This is the back half of a toy robot's head, which a child turns 40 degrees each way on the body; 200,000 are needed a year for indoor use, with drops from 0.9 m and a 0.45 N·m twist on the head. Heights are from the floor and depths from the seam with the front half, on the neck axis: the body's neck wall lies between 141.5 and 144.8 mm with a 16.3 mm hole, a greased 16 x 1 mm O-ring in a 17.8 mm groove of this hole grips the head's neck and holds it where it is turned, four 1.2 mm leads pass up through the hole, and the front half brings two 5.2 mm bosses with 1 mm tips for 2.6 mm tapping screws, 12.4 mm to each side at 178 mm. At 165.5 mm the half also takes a 27 mm speaker that faces backward, its rim's face 11 mm deep, and half of each ear cap, whose 10.4 mm stem has a 1.9 mm groove behind a face 22.4 mm from the axis.

The half has to trap the ear caps when the head closes, so it is moulded in ABS and parted on the seam, with half of each opening in its edge. The skin is 1.4 mm thick, and thicker under the raised cheeks and crest.

A 16 mm journal runs in the neck hole, between a collar above and a 19 mm flange below, with a small gap at each face. The flange overlaps the hole by 1.35 mm all round. Its 12.8 mm bore passes the leads.

Two tubes take the front half's boss tips with 0.08 mm to spare and sink the screw heads. A twist on this half alone reaches the front through them: 0.45 N·m over 24.8 mm is 18 N on a screw.

A ring with a 1.6 mm deep recess centres the speaker, behind a grille of nineteen 1.6 mm holes. A ring broad enough to carry the speaker's rim would be about 2.4 mm thick where it meets the 1.4 mm skin, 1.7 times the skin where a rib should have some 0.6, and would leave sink marks on the back of the head. So the ring is a thin wall, 0.7 mm at its mouth and 0.8 to 0.9 mm at the skin, and the rim rests on six 0.8 mm ribs inside it. Cement round the rim holds the speaker and closes the gap to the wall.

CAD program (build123d, mm):

```python
"""Head rear."""

import math
from functools import cache
from build123d import *

FRONT, REAR = -1, 1  # the way that a body or head shell bulges along y
BOTH = (1, -1)
WALL = 1.6
DRAFT = 1.0
CEMENT = 0.05
RIB_DRAFT, SHUT_OFF = 0.6, 4  # the second is the lean of an opening where the halves of its mould shut on each other
LEAN, RIB_LEAN = math.tan(math.radians(DRAFT)), math.tan(math.radians(RIB_DRAFT))
NECK_Z = 144.8
EAR_Z = 165.5
SKULL = [(-23.2, 158.4, 172, 6, 0, 0), (-21, 154.4, 176.4, 10.6, 0.15, 0.05), (-16.5, 150.2, 181, 15.5, 0.35, 0.15), (-9, 147.6, 184.9, 19.9, 0.4, 0.2), (0, 147, 186, 21.5, 0.4, 0.2)]
SKULL += [(-row[0], *row[1:]) for row in SKULL[-2::-1]]
VISOR = [[(0, 173), (8, 172.5), (16, 170.8)], [(16, 170.8), (16.6, 165.5), (14.8, 160.6), (11.4, 157.6)], [(11.4, 157.6), (5.5, 160), (0, 161)]]
CHEEK = [[(8, 143), (8.6, 149), (10.8, 154), (11.6, 156.8)], [(11.6, 156.8), (15.4, 160.2), (17.3, 165.5), (16.6, 171.4), (13, 176)], [(13, 176), (13.2, 182), (13.8, 189)], [(13.8, 189), (27, 189)], [(27, 189), (27, 143)]]
CREST = [[(0, 175.8), (3.6, 175.6), (7.2, 175.2)], [(7.2, 175.2), (9, 180), (10.6, 191)], [(10.6, 191), (0, 191)]]
CHIN_LIP = [[(0, 160.4), (5.4, 159.4), (10.4, 157.3)], [(10.4, 157.3), (10, 155.7)], [(10, 155.7), (5.2, 157.7), (0, 158.7)]]
EAR_X = 22.4
SCREW = 2.6
TINY_SCREW = 2
SPIGOT, SEAT = 1, 2.4  # depth of a boss's tip in the other shell, and of the screw's seat
HEAD_SCREWS = [(way * 12.4, 178) for way in BOTH]
NECK_D, NECK_JOURNAL_D, NECK_BORE_D, NECK_FLANGE_D, NECK_CEILING_Z = 21.5, 16, 12.8, 19, 141.5
NECK_TURN = 40
NECK_STOP_X = 9.8
NECK_STOP_Y = (-2, -5.6)
STEM_D = 10.4
PAD_WALL = 1.5
BOARD_T = 1
VISOR_BOARD_Y = -8.6
VISOR_BOARD_HOLES = [(way * 4, -10) for way in BOTH]
SPEAKER_D = 27
SPEAKER_Y = 11


def block(x0, x1, y0, y1, z0, z1):
    (x0, x1), (y0, y1), (z0, z1) = sorted((x0, x1)), sorted((y0, y1)), sorted((z0, z1))
    return Solid.make_box(x1 - x0, y1 - y0, z1 - z0, Plane((x0, y0, z0)))


def beyond(point, normal):
    """All that lies on one side of a plane."""
    return Plane(point, z_dir=normal) * block(-300, 300, -300, 300, 0, 300)


def post(start, way, length, d, draft=0.0):
    """A round post of diameter d at its start, which narrows by the draft."""
    plane, end = Plane(start, z_dir=way), d / 2 - length * math.tan(math.radians(draft))
    return Solid.make_cone(d / 2, end, length, plane) if draft else Solid.make_cylinder(d / 2, length, plane)


def turned(profile, plane=Plane.XY):
    """A profile of (radius, height), revolved about the plane's normal."""
    return plane * Solid.revolve(Face(Wire.make_polygon([(r, 0, h) for r, h in profile])), 360, Axis.Z)


def face_of(strokes):
    """A face from corner points or strokes; it is closed by a straight line."""
    if not isinstance(strokes[0], list):
        return Face(Wire.make_polygon(strokes))
    if strokes[0][0] != strokes[-1][-1]:
        strokes = [*strokes, [strokes[-1][-1], strokes[0][0]]]
    return Face(Wire([Edge.make_line(*s) if len(s) == 2 else Edge.make_spline([Vector(p) for p in s]) for s in strokes]))


def whole(half):
    """An outline that starts and ends on x = 0, with its mirror image."""
    flip = lambda points: [(-x, z) for x, z in points[::-1]]
    if not isinstance(half[0], list):
        return half[1:-1] + flip(half[1:-1])
    first, *middle, last = half
    across = lambda stroke: stroke if len(stroke) > 3 else [stroke[0], stroke[-1]]
    return [across(flip(first[1:]) + first), *middle, across(last + flip(last[:-1])), *(flip(s) for s in middle[::-1])]


def grown(outline, by):
    """An outline moved outward all round."""
    strokes = outline if isinstance(outline[0], list) else [[p] for p in outline]
    ring = list(dict.fromkeys(p for stroke in strokes for p in stroke))
    turn = math.copysign(1, sum(a[0] * b[1] - b[0] * a[1] for a, b in zip(ring, ring[1:] + ring[:1])))
    moved = {}
    for before, p, after in zip(ring[-1:] + ring[:-1], ring, ring[1:] + ring[:1]):
        a, b = (Vector(p) - Vector(before)).normalized(), (Vector(after) - Vector(p)).normalized()
        step = (a + b) * (turn * by / max(1 + a.dot(b), 0.4))
        moved[p] = (p[0] + step.Y, p[1] - step.X)
    return [[moved[p] for p in stroke] for stroke in outline] if strokes is outline else [moved[p] for p in outline]


def prism(outline, y0=-60, y1=1):
    """An outline of (x, z), drawn out along y."""
    face = outline if isinstance(outline, Face) else face_of(outline)
    return Solid.extrude(Plane.XZ.offset(-y0) * face, (0, y1 - y0, 0))


def drafted(outline, narrow_y, wide_y):
    """A prism with draft, which has the outline's size half-way."""
    by = LEAN * abs(wide_y - narrow_y) / 2
    return Solid.make_loft([Plane.XZ.offset(-y) * face_of(grown(outline, way * by)).outer_wire() for y, way in ((narrow_y, -1), (wide_y, 1))], ruled=True)


def across_y(x, y, z, way):
    return Plane((x, y, z), x_dir=(1, 0, 0), z_dir=(0, way, 0))


def screw_boss(plane, d, length=40):
    """A boss for a tapping screw, cored all the way; it widens from the plane toward the wall that carries it."""
    return turned([(0.4 * d, 0), (d, 0), (d + length * LEAN, length), (0.4 * d - length * RIB_LEAN, length)], plane)


def spigot(plane, d):
    """The tip of a screw boss, which locates in the other shell."""
    return turned([(0.4 * d, 0), (d, 0), (d - 0.02, 0.3 - SPIGOT), (d - 0.3, -SPIGOT), (0.4 * d + 0.3, -SPIGOT), (0.4 * d, 0.3 - SPIGOT)], plane)


def screw_tube(plane, d, length=40):
    """The tube round a sunk screw, with a seat for the spigot."""
    r = d + 1.2
    return turned([(0, SPIGOT), (d + 0.08, SPIGOT), (d + 0.08, 0), (r, 0), (r + length * LEAN, length), (0, length)], plane)


def screw_well(plane, d, length=40):
    """The well that a screw is driven down, and its clearance hole."""
    r = d / 2 + 0.15
    return turned([(0, 0.5), (r, 0.5), (r, SEAT), (d + 0.05, SEAT), (d + 0.05 + length * LEAN, length), (0, length)], plane)


def seam_hole(face, way, d, side, depth=4.5):
    """A round opening on the seam, through the wall whose outside lies at face. Its end leans, for the mould to shut on."""
    face, way, lean = Vector(face), Vector(way), math.tan(math.radians(SHUT_OFF))
    return post(face - way * depth, way, depth + 2.5, d) - beyond(face + way * (lean * d / 2 + 0.1), way + Vector(0, side * lean, 0))


def pair(solid):
    return [solid, solid.mirror(Plane.YZ)]


def stations(rows, count):
    """Rows at even steps, on curves that pass through the given rows and never overshoot them."""
    steps = [math.hypot(b[0] - a[0], max(abs(v - u) for u, v in zip(a[1:4], b[1:4]))) for a, b in zip(rows, rows[1:])]
    rates = [[(v - u) / h for u, v in zip(a, b)] for a, b, h in zip(rows, rows[1:], steps)]
    slopes = [rates[0], *([2 * p * q / (p + q) if p * q > 0 else 0 for p, q in zip(a, b)] for a, b in zip(rates, rates[1:])), rates[-1]]
    out = []
    for i in range(count):
        s, k = i * sum(steps) / (count - 1), 0
        while k < len(steps) - 1 and s > steps[k]:
            s, k = s - steps[k], k + 1
        t, h = s / steps[k], steps[k]
        out.append([(1 + 2 * t) * (1 - t) ** 2 * a + t * (1 - t) ** 2 * h * p + t * t * (3 - 2 * t) * b + t * t * (t - 1) * h * q for a, b, p, q in zip(rows[k], rows[k + 1], slopes[k], slopes[k + 1])])
    return out


def hull(rows, inset, place, depth=1.0, count=13, past=0.4):
    """Half a lofted skin, set in by inset and running a little past its seam. place(across, deep, along) gives a point."""
    rows, wires = stations([(*r[:3], r[3] * depth, *r[4:]) for r in rows], count), []
    for k, (t, a0, a1, deep, full0, full1) in enumerate(rows):
        before, after = rows[max(k - 1, 0)], rows[min(k + 1, count - 1)]
        slopes = [way * (after[i] - before[i]) / (after[0] - before[0]) for i, way in ((1, -1), (2, 1), (3, 1))]
        mean = sum(slopes) / 3
        shift = inset * mean / math.hypot(1, mean)
        grow = [s * shift - inset * math.hypot(1, s) for s in slopes]
        a0, a1, deep = a0 - grow[0], a1 + grow[1], deep + grow[2] + past
        middle, half, poles = (a0 + a1) / 2, (a1 - a0) / 2, []
        for way, full, slope in ((-1, full0, slopes[0]), (1, full1, slopes[1])):
            rise, shoulder = 0.63 + 0.43 * full, 0.5 + 0.42 * full
            lean = 1.5 * LEAN * rise * deep * min(math.hypot(1, slope), 4)
            poles += [(middle + way * half, 0), (middle + way * (half - lean), rise * deep), (middle + way * shoulder * half, (1.6 - rise / 2) * deep)][::-way]
        points = [Vector(place(a, d - past, t + shift)) for a, d in poles]
        wires.append(Wire([Edge.make_bezier(*points), Edge.make_line(points[-1], points[0])]))
    return Solid.make_loft(wires)


def half_space(side):
    """All on one side of the body's seam."""
    return beyond((0, 0, 0), (0, side, 0))


@cache
def skull(side, inset):
    return hull(SKULL, inset, lambda z, deep, x: (x, side * deep, z), 1 if side == FRONT else 1.06, 15) - half_space(-side)


@cache
def head_skin(side):
    with BuildPart(mode=Mode.PRIVATE) as part:
        add(skull(side, 0))
        cheek = CHEEK if side == FRONT else [(8, 143), (13, 160), (13.8, 189), (27, 189), (27, 143)]  # rear
        add([skull(side, -0.8) & cheek_prism for cheek_prism in pair(drafted(cheek, side * 28, -side * 2))])
        add(skull(side, -1.4) & drafted(whole(CREST), side * 28, -side * 2))
        if side == FRONT:
            add(skull(side, -0.6) & prism(whole(CHIN_LIP)))
        add(pair(beyond((EAR_X, 0, 0), (1, side * LEAN, 0))), mode=Mode.SUBTRACT)
    return part.part.solid()


@cache
def head_outside(side):
    top, low = NECK_CEILING_Z - 0.25, NECK_CEILING_Z - 1.6
    collar, journal, flange = NECK_D / 2, NECK_JOURNAL_D / 2, NECK_FLANGE_D / 2
    with BuildPart(mode=Mode.PRIVATE) as part:
        add(head_skin(side))
        add(turned([(0, low - 0.15), (flange, low), (flange, top - 0.05), (journal, top), (journal, NECK_Z + 0.1), (collar, NECK_Z + 0.25), (collar, 151.5), (0, 151.5)]) - half_space(-side))
        if side == FRONT:
            flank = [Vector(NECK_STOP_X, y, low + 0.05).rotate(Axis.Z, -NECK_TURN) for y in NECK_STOP_Y]
            flank = [flank[0] + Vector(0.1, 2, 0), *flank]
            add(Solid.extrude(Face(Wire.make_polygon([*flank, *(Vector(-p.X, p.Y, p.Z) for p in flank[::-1])])), (0, 0, top - low - 0.2)))  # stop lug
            add(prism(grown(whole(VISOR), 0.1), -30, -9), mode=Mode.SUBTRACT)
            add([spigot(across_y(x, 0, z, side), SCREW) for x, z in HEAD_SCREWS])
        else:  # screw wells and speaker grille
            grille = [(0, 0), *((r * math.cos(math.tau * k / n), r * math.sin(math.tau * k / n)) for r, n in ((4, 6), (8, 12)) for k in range(n))]
            add([screw_well(across_y(x, 0, z, side), SCREW, 25) for x, z in HEAD_SCREWS] + [post((x, 15, EAR_Z + z), (0, 1, 0), 12, 1.6) for x, z in grille], mode=Mode.SUBTRACT)
    return part.part.solid()


@cache
def head_inside(side):
    with BuildPart(mode=Mode.PRIVATE) as room:
        add(skull(side, WALL - 0.2))
        add(pair(beyond((EAR_X - PAD_WALL, 0, 0), (1, side * LEAN, 0))), mode=Mode.SUBTRACT)
        add([seam_hole((0, 0, NECK_CEILING_Z - 1.8), (0, 0, -1), NECK_BORE_D, side, 13.8), *pair(seam_hole((EAR_X, 0, EAR_Z), (1, 0, 0), STEM_D + 0.3, side))])
        add(post((0, 0, NECK_Z + 0.25 + WALL), (0, 0, 1), 6, NECK_D - 2 * WALL))  # inside the collar
        if side == FRONT:
            add([screw_boss(across_y(x, 0, z, side), SCREW, 22) for x, z in HEAD_SCREWS], mode=Mode.SUBTRACT)
            add([screw_boss(across_y(x, VISOR_BOARD_Y - BOARD_T, EAR_Z + z, side), TINY_SCREW, 14) for x, z in VISOR_BOARD_HOLES], mode=Mode.SUBTRACT)
        else:
            r = SPEAKER_D / 2
            # A thin ring round the speaker, and six ribs inside it that carry the rim: a solid step would sink the skin.
            seat = turned([(r + CEMENT + 1.6 * LEAN, -1.6), (r + 0.75, -1.6), (r + 0.9, 14), (r + CEMENT - 14 * LEAN, 14)], across_y(0, SPEAKER_Y, EAR_Z, 1))
            low, high = EAR_Z + r - 1, EAR_Z + r + 0.4
            rib = drafted([(-0.4, low), (0.4, low), (0.4, high), (-0.4, high)], SPEAKER_Y, SPEAKER_Y + 10)
            ribs = [rib.rotate(Axis((0, 0, EAR_Z), (0, 1, 0)), 60 * k) for k in range(6)]
            add([seat, *ribs, *(screw_tube(across_y(x, 0, z, side), SCREW, 24) for x, z in HEAD_SCREWS)], mode=Mode.SUBTRACT)
    return Compound(room.part.solids())


outside = head_outside(REAR)
inside = head_inside(REAR)

with BuildPart() as part:
    add(outside)
    add(inside, mode=Mode.SUBTRACT)

result = part.part
```
